A palletizing robot stands on this base, which carries its swivel reducer. Measured from the pedestal's face and the swivel axis, the reducer sits at 225 mm height, held by nine M20 screws and two 16 mm pins on a 160 mm radius. A cable tube of 110 mm passes its middle. The reducer's oil drains down through a 9 mm hole at (160, 0) and must come out at the side. An 8 mm pin, put down through the turning frame above, enters the foot at (−80, 375) to set the swivel's zero. The pedestal takes eight M24 bolts at (±355, ±160), (±265, 275) and (±130, 358), and 16 mm pins at (±360, 0). Connector plates, 704 × 166 mm together, stand 645 mm in front, centred 110 mm up, and their cables must reach the tube. A stop lever turns on a 26 mm pin at the back, 326 mm out and 135 mm up. The swivel's peak torque is 12 kNm, and the arm tips the base with about 17 kNm at rest. Forty a year.

A hollow body with a round neck, a broad foot and a cable hood is a casting. At 40 a year, sand casting in ductile iron suits it: the pattern is affordable, and the iron damps well and stands a crash on the stop better than grey iron.

The shell is open below, so cables run from hood to tube, and the M20 screws go up from inside through a 40 mm thick neck plate. The foot's roof is 16 mm thick and the hood's 14. Posts run down from the roof at every bolt and pin.

The underside is relieved by 2 mm between ten round pads, so only those are milled and the base cannot rock on a high middle. Tipping backwards, over the pads at 358 mm, puts about 17 / (0.518 × 2) = 16 kN on each front M24 bolt, a small part of its preload.

The outer faces have at least 2° of draft, and the pads and the reducer's seat 4 mm of stock. Four holes in the foot clamp it to the machine table.

The model, in build123d:

```python
"""Base."""

import math
from functools import cache
from build123d import *

def polar(radius, angle):
    return (radius * math.cos(math.radians(angle)), radius * math.sin(math.radians(angle)))


def circle_of(radius, count, first=0):
    return [polar(radius, first + k * 360 / count) for k in range(count)]


def corners(x, y):
    return [(x, y), (-x, y), (-x, -y), (x, -y)]


def shifted(points, x, y):
    return [(px + x, py + y) for px, py in points]


CLEAR = {3: 3.4, 4: 4.5, 5: 5.5, 6: 6.6, 8: 9, 10: 11, 12: 13.5, 16: 17.5, 20: 22, 24: 26}  # ISO 273 medium
FINE = {10: 1, 20: 1.5}  # ISO 261 fine, for the screw plugs to DIN 906 and DIN 908
STOCK, DRAFT = 4, 2  # machining stock and draft of the sand castings
LOWER_L = 1280
SWIVEL_OUT_BOLTS = [polar(160, 60 + 120 * k + a) for k in range(3) for a in (-30, 0, 30)]
SWIVEL_DOWELS = circle_of(160, 3)[1:]
LARGE_DOWEL = (16, 40)
BASE_H, BASE_DECK, FOOT_H = 225, 185, 95
FOOT_OUTLINE = [(400, -240, 40), (400, 215, 60), (200, 405, 60), (-200, 405, 60), (-400, 215, 60), (-400, -240, 40), (-250, -400, 40), (250, -400, 40)]
BASE_BOLTS = [(s * x, y) for s in (1, -1) for x, y in ((355, -160), (355, 160), (265, 275), (130, 358))]
BASE_DOWELS = [(-360, 0), (360, 0)]  # they locate it on the pedestal
HOOD_W, HOOD_Y, HOOD_Z, HOOD_WALL = 388, (-735, -225), (20, 215), 14
PANEL_Y, PANEL_SIZE, PANEL_Z = -645, (704, 166), 110
PANEL_SEAM = -72  # between the user's plate and the arm's own
PANEL_SCREWS = [(x, z) for x in (-340, PANEL_SEAM - 12, PANEL_SEAM + 12, 340) for z in (-73, 73)]
TUBE_D = 110
DRAIN_X, DRAIN_Z, DRAIN_MOUTH = 160, 205, 199  # axis 1 drains down through its carrier and out through the neck
ROCKER_Y = 326
ROCKER_Z = 135
ROCKER_PIN = 26
SKIRT_R = 298
ZERO_D = 8
SWIVEL_ZERO = (375, 80)
CLAMP_D = 8
CLAMP_HOLES = {"base": corners(345, 60), "ring": circle_of(SKIRT_R + 1, 8), "cheeks": [(45, 590), (45, 480), (402, 500), (420, 1045), (190, 490)],
               "deck": [(x, s * y) for x, y in ((355, 40), (355, 120), (355, 200), (280, 220), (-238, 232)) for s in (1, -1)],
               "crank": [(175, -5), (165, 110), (400, 25)], "lower arm": [(168, 50), (205, -90)], "rod": [(150, 0), (LOWER_L - 150, 0)],
               "upper arm": [(800, 100), (1060, 55), (-220, 50)], "link": [(262, 245), (-277, 120)], "wrist": [(150, 30), (230, 130), (280, 0)], "pedestal": circle_of(280, 4, 45)}
ADD = Mode.ADD
CUT = Mode.SUBTRACT
ORIGIN = [(0, 0)]
FRONT = Plane.XZ  # square to -Y
END = Plane.YZ  # square to X


def wrap(*circles):
    """A face whose outline runs anticlockwise from circle to circle (x, y, r); a negative r is a hollow."""
    spans = []
    for (ax, ay, ar), (bx, by, br) in zip(circles, circles[1:] + circles[:1]):
        heading = math.atan2(by - ay, bx - ax) + math.asin((ar - br) / math.hypot(bx - ax, by - ay))
        out = Vector(math.sin(heading), -math.cos(heading))
        spans.append((Vector(ax, ay) + out * ar, Vector(bx, by) + out * br))
    edges = []
    for (a, b), (c, _) in zip(spans, spans[1:] + spans[:1]):
        edges.append(Edge.make_line(a, b))
        if (c - b).length > 1e-6:
            edges.append(Edge.make_tangent_arc(b, b - a, c))
    return Face(Wire(edges))


def outline(*points):
    """A face through corners (x, y), or (x, y, r) where the corner is rounded."""
    if sum(a[0] * b[1] - b[0] * a[1] for a, b in zip(points, points[1:] + points[:1])) < 0:
        points = points[::-1]
    circles = []
    for before, here, after in zip(points[-1:] + points[:-1], points, points[1:] + points[:1]):
        corner, radius = Vector(*here[:2]), here[2] if len(here) > 2 else 0
        back, on = (Vector(*before[:2]) - corner).normalized(), (Vector(*after[:2]) - corner).normalized()
        centre = corner + (back + on) * (radius / abs(on.cross(back).Z)) if radius else corner
        circles.append((centre.X, centre.Y, math.copysign(radius, on.cross(back).Z)))
    return wrap(*circles)


def oblong(x0, x1, y0, y1, r=0):
    return outline((x0, y0, r), (x1, y0, r), (x1, y1, r), (x0, y1, r))


def panel(size, r=0, at=(0, 0)):
    return oblong(at[0] - size[0] / 2, at[0] + size[0] / 2, at[1] - size[1] / 2, at[1] + size[1] / 2, r)


def pad(face, z0, z1, draft=0, edge=0, mode=ADD, on=Plane.XY):
    """Extrudes a sketch from z0 to z1; it narrows by the draft, and its far edge is rounded, or chamfered by a negative size."""
    with BuildPart() as feature:
        extrude(face, abs(z1 - z0), dir=(0, 0, 1), taper=draft)
        if edge:
            (fillet if edge > 0 else chamfer)(feature.faces().sort_by(Axis.Z)[-1].outer_wire().edges(), abs(edge))
    add(on.location * Pos(0, 0, z0) * (feature.part if z1 > z0 else feature.part.mirror(Plane.XY)), mode=mode)


def boss(d, z0, z1, at=ORIGIN, on=Plane.XY, mode=ADD):
    with Locations(*[on.location * Pos(x, y, (z0 + z1) / 2) for x, y in at]):
        Cylinder(d / 2, abs(z1 - z0), mode=mode)


def bore(d, z0, z1, at=ORIGIN, on=Plane.XY):
    boss(d, z0, z1, at, on, CUT)


def turned(*profile, at=ORIGIN, on=Plane.XY, mode=ADD):
    """Revolves a profile of (r, z) about Z."""
    with BuildPart() as feature:
        revolve(Plane.XZ * outline(*profile), Axis.Z)
    with Locations(*[on.location * Pos(x, y) for x, y in at]):
        add(feature.part, mode=mode)


def plug_port(m, z, thread, depth, at=ORIGIN, on=Plane.XY):
    """The fine thread of a screw plug from the face at z, and its drilled way; the lengths' sign is their way."""
    bore(m, z, z + thread, at, on)
    bore(m - FINE[m], z, z + depth, at, on)


def dowel_holes(size, z, way, at, on=Plane.XY):
    """Reamed from the face at z, for half of each dowel."""
    bore(size[0], z, z + way * (size[1] / 2 + 1), at, on)


def seat(d, z, depth, at=ORIGIN, on=Plane.XY, lead=0.8):
    """A bored seat from the face at z, with its lead-in; the depth's sign is its way."""
    way = math.copysign(1, depth)
    turned((0, z), (d / 2 + lead, z), (d / 2, z + way * lead), (d / 2, z + depth), (0, z + depth), at=at, on=on, mode=CUT)


@cache
def base_skin():
    with BuildPart() as part:
        pad(outline(*FOOT_OUTLINE), -STOCK, FOOT_H, DRAFT, 10)
        turned((0, 60), (300, 60), (298, FOOT_H - 2), (252, FOOT_H + 14, 30), (234, 150, 30), (203, 186, 20), (197, BASE_H + STOCK), (0, BASE_H + STOCK))
        pad(oblong(-HOOD_W, HOOD_W, *HOOD_Y, 30), -STOCK, HOOD_Z[1], DRAFT, 20)
        pad(oblong(-40, 40, 240, ROCKER_Y, 12), FOOT_H - 4, ROCKER_Z + 32, DRAFT, 8)
    return part.part


@cache
def base_core():
    """The room under the foot, neck and hood, and the hood's sloping mouth."""
    inner, top = HOOD_W - HOOD_WALL - 8, HOOD_Z[1] - HOOD_WALL
    with BuildPart() as part:
        pad(outline(*[(0.95 * x, 0.95 * y, r) for x, y, r in FOOT_OUTLINE]), -STOCK, FOOT_H - 16, DRAFT)
        for at in BASE_BOLTS + BASE_DOWELS:
            pad(wrap((*at, 25), (1.2 * at[0], 1.2 * at[1], 25)), FOOT_H - 10, -STOCK - 2, DRAFT, mode=CUT)
        turned((0, 50), (235, 50), (226, FOOT_H + 5), (207, 141), (182, 172), (180, BASE_DECK - 5), (177, BASE_DECK - 2), (0, BASE_DECK - 2))
        boss(TUBE_D - 12, BASE_DECK - 10, BASE_H + 40)
        with BuildPart(mode=Mode.PRIVATE) as relief:
            pad(oblong(-430, 430, -800, 430), -STOCK, 2, DRAFT)
            bore(60, -STOCK, 2, BASE_BOLTS + BASE_DOWELS)
        add(relief.part)
        pad(oblong(-inner, inner, PANEL_Y + 18, -410, 12), -STOCK, top, 1, -5)
        pad(oblong(-inner, inner, -430, -255, 12), -STOCK, top, 1, -5)
        pad(oblong(-110, 110, -450, -120, 20), -STOCK, 150, DRAFT, -12)
        pad(outline((-inner, 0), (inner, 0), (inner - 3, top, 8), (3 - inner, top, 8)), -PANEL_Y - 8, 760, on=FRONT)
        pad(panel((PANEL_SIZE[0] + 4, PANEL_SIZE[1] + 4), 8, (0, PANEL_Z)), -PANEL_Y - 8, -PANEL_Y, on=FRONT, mode=CUT)
        pad(panel((PANEL_SIZE[0] - 50, PANEL_SIZE[1] - 44), 15, (0, PANEL_Z)), -PANEL_Y - 30, 30 - PANEL_Y, on=FRONT)
        pad(outline((-810, -STOCK), (-412, -STOCK), (-412, HOOD_Z[0]), (-668, HOOD_Z[0]), (-728, HOOD_Z[1] + 10), (-805, HOOD_Z[1] + 10)), -HOOD_W - 50, HOOD_W + 50, on=END)
    return part.part


with BuildPart() as part:
    add(base_skin())
    add(base_core(), mode=CUT)
    bore(64, -STOCK, 0, BASE_BOLTS + BASE_DOWELS)
    dowel_holes(LARGE_DOWEL, 0, 1, BASE_DOWELS)
    bore(CLAMP_D, 60, FOOT_H + 2, CLAMP_HOLES["base"])
    bore(420, BASE_H, BASE_H + STOCK)
    seat(TUBE_D, BASE_H, BASE_DECK - BASE_H - 5)
    bore(CLEAR[20], 150, BASE_H, SWIVEL_OUT_BOLTS)
    bore(32, 150, BASE_DECK, SWIVEL_OUT_BOLTS)
    dowel_holes(LARGE_DOWEL, BASE_H, -1, SWIVEL_DOWELS)
    bore(9, DRAIN_Z - 5, BASE_H, [(DRAIN_X, 0)])
    plug_port(10, DRAIN_MOUTH + 3, -14, DRAIN_X - DRAIN_MOUTH - 3, [(0, DRAIN_Z)], END)
    bore(ROCKER_PIN, 44 - ROCKER_Y, -ROCKER_Y, [(0, ROCKER_Z)], FRONT)
    bore(ZERO_D, FOOT_H - 20, FOOT_H, [(-SWIVEL_ZERO[1], SWIVEL_ZERO[0])])
    bore(CLEAR[24], -1, FOOT_H + 1, BASE_BOLTS)
    bore(44, FOOT_H - 2, FOOT_H + 1, BASE_BOLTS)
    bore(6, -PANEL_Y - 24, -PANEL_Y, shifted(PANEL_SCREWS, 0, PANEL_Z), FRONT)

result = part.part
```
